Two small dummy lenses look out of a toy rover's camera bar. They must read as black glass in a rim, without any paint.

Requirements, from the flat end of the cone that carries the lens:
- The cone is ABS, 7.2 mm across at its end, with a 4.4 mm hole on its axis, over 9 mm deep and narrowing 0.6° a side. The hole's mouth is chamfered to 5 mm.
- A round foil, 5.4 mm across and 0.2 mm thick, is stuck on the front and must be safe from fingernails.
- A child may grip the lens and pull with 67 N; it must not come off.
- Yearly need: 100,000.

Black ABS gives the colour without paint and can be solvent-cemented to the cone.

The body is 7.4 mm across, so it just covers the cone's end, and stands 4 mm out. A rim about 0.8 mm wide surrounds a recess 5.6 mm across and 0.5 mm deep. The foil drops in with 0.1 mm round it and lies 0.3 mm below the rim, out of a fingernail's reach.

A stem 4.14 mm across and 3 mm long enters the hole with about 0.1 mm a side for cement. Plain solvent doesn't fill that gap, so the cement must be a bodied one, with ABS dissolved in it. Past the chamfer at the hole's mouth it holds 2.4 mm of the stem's length. On these roughly 31 mm², 67 N makes 2.15 MPa, and the shoulder adds more bonded area.

The stem is hollow, with a 1.1 mm wall, and the bore runs on to 1.6 mm behind the recess. That keeps the very middle from sinking under the foil. Round the bore the body is still a ring 2.8 mm thick, which may sink a little; the first mouldings must show whether the foil lies flat on it. The mould parts at the shoulder.

The part in CadQuery (millimetres):

```python
"""Small lens."""

from math import radians, tan
import cadquery as cq

DRAFT = 1
SLIP = 0.2
SEAT = 1.6
SMALL_LENS = dict(d=7.4, length=4, stem=4.4)
LENS_RIM, LENS_RECESS, LENS_STEM_L = 0.9, 0.5, 3


def lean(length, angle):
    return length * tan(radians(angle))


size = SMALL_LENS

r, h, stem = size["d"] / 2, size["length"], (size["stem"] - SLIP) / 2 - 0.03
lens = (
    cq.Workplane("XZ")
    .polyline([
        (stem - 1.1, -LENS_STEM_L),
        (stem - 0.2, -LENS_STEM_L),
        (stem, 0.3 - LENS_STEM_L),
        (stem, 0),
        (r, 0),
        (r - lean(h, DRAFT), h),
        (r - LENS_RIM, h),
        (r - LENS_RIM, h - LENS_RECESS),
        (0, h - LENS_RECESS),
        (0, h - LENS_RECESS - SEAT),
        (stem - 1.2, h - LENS_RECESS - SEAT),
    ])
    .close()
    .revolve(360, (0, 0, 0), (0, 1, 0))
    .faces(">Z")
    .edges(cq.selectors.RadiusNthSelector(-1))
    .fillet(0.4)
)

result = lens
```
